A quadcopter's four arms lie on a floor plate. This part holds them down from above and carries the control boards. Origin: middle of the boards; x to starboard, y to the nose, in mm.

1. Clamp the arm roots with M3 bolts from below at (±35, 30), (0, 35.5), (±31, -67) and (0, -40).
2. Let M3 bolts pass at (±22.3, 49) and (±24.3, -34) into 6 mm posts that stand on this part.
3. Hold four upright M3 screws for the boards on a 30.5 mm square.
4. Each rotor lifts 40 N, at (±171, 74) and (±171, -195).
5. Once the boards are on, no tool reaches the top face. Bolts must come out and go back from below.
6. Outdoor use in dry weather; 1,000 a year.

Along a rear arm, the motor is 189 mm from the outer bolt and 218 mm from the post bolt. The outer bolt therefore pulls 40 x 218 / 29 = 300 N, which is little for M3.

Since nobody can hold a nut from above, ten 4.2 mm holes take press nuts: six for the arm bolts and four for the board screws. Bolt tension draws each nut into the plate, and the board screws stay upright when the boards come off. The four post holes are plain, 3.2 mm.

I mill it from 2.5 mm 6061-T6 sheet, a flat profile with holes only. The outline, about 89 x 131 mm, spreads over the arm roots at both ends and narrows to 48 mm beside the boards, where there is nothing to clamp. The rear edge is cut forward between the rear bolts to save mass.

The model, in build123d:

```python
"""Clamp plate."""

import math
from build123d import *

PLATE_T = 2.5
M3_CLEAR = 3.2
PRESS_NUT_D = 4.2  # M3 press nut
FRONT_POSTS, REAR_POSTS = (22.3, 49), (24.3, -34)
FRONT_BOLTS, FRONT_KEY_BOLT = (35, 30), (0, 35.5)
REAR_BOLTS, REAR_KEY_BOLT = (31, -67), (0, -40)
STACK_PITCH = 30.5  # 30.5 mm FPV stack pattern
CORNER_R = 1.5
WAIST = [(39, 51), (44.5, 26), (24, 15, 6), (24, -18.5, 8), (44, -41), (39, -73)]  # the floor plate's sides have these corners too
CLAMP_OUTLINE = [(32, 55), *WAIST, (32, -76.5), (18, -62, 4), (15.5, -50.5, 3), (11, -48.3)]


def both(*places):
    """Each place, and its twin on the port side."""
    return [(side * x, y) for x, y in places for side in ((1, -1) if x else (1,))]


def square(pitch, y=0):
    return both((pitch / 2, y + pitch / 2), (pitch / 2, y - pitch / 2))


SHORT_POSTS = both(FRONT_POSTS, REAR_POSTS)
ARM_BOLTS = both(FRONT_BOLTS, FRONT_KEY_BOLT, REAR_BOLTS, REAR_KEY_BOLT)
STACK_SCREWS = square(STACK_PITCH)


def whole(half):
    """An outline from its starboard half."""
    return [*half, *((-x, *rest) for x, *rest in reversed(half) if x)]


def contour(corners, radius=CORNER_R):
    """A face through corners (x, y) or (x, y, radius), each of them rounded."""
    points, arcs = [Vector(*c[:2]) for c in corners], []
    for k, (p, corner) in enumerate(zip(points, corners)):
        r = corner[2] if len(corner) > 2 else radius
        back, on = (points[k - 1] - p).normalized(), (points[(k + 1) % len(points)] - p).normalized()
        half = math.acos(back.dot(on)) / 2
        arcs.append((p + back * r / math.tan(half), p + (back + on).normalized() * (r / math.sin(half) - r), p + on * r / math.tan(half)))
    with BuildSketch(mode=Mode.PRIVATE) as sketch:
        with BuildLine():
            for before, arc in zip(arcs[-1:] + arcs, arcs):
                Line(before[2], arc[0])
                ThreePointArc(*arc)
        make_face()
    face = sketch.face()
    return face if face.normal_at().Z > 0 else -face


with BuildPart() as plate:
    with BuildSketch():
        add(contour(whole(CLAMP_OUTLINE)))
        with Locations(SHORT_POSTS):
            Circle(M3_CLEAR / 2, mode=Mode.SUBTRACT)
        with Locations(ARM_BOLTS + STACK_SCREWS):
            Circle(PRESS_NUT_D / 2, mode=Mode.SUBTRACT)
    extrude(amount=PLATE_T)

result = plate.part
```
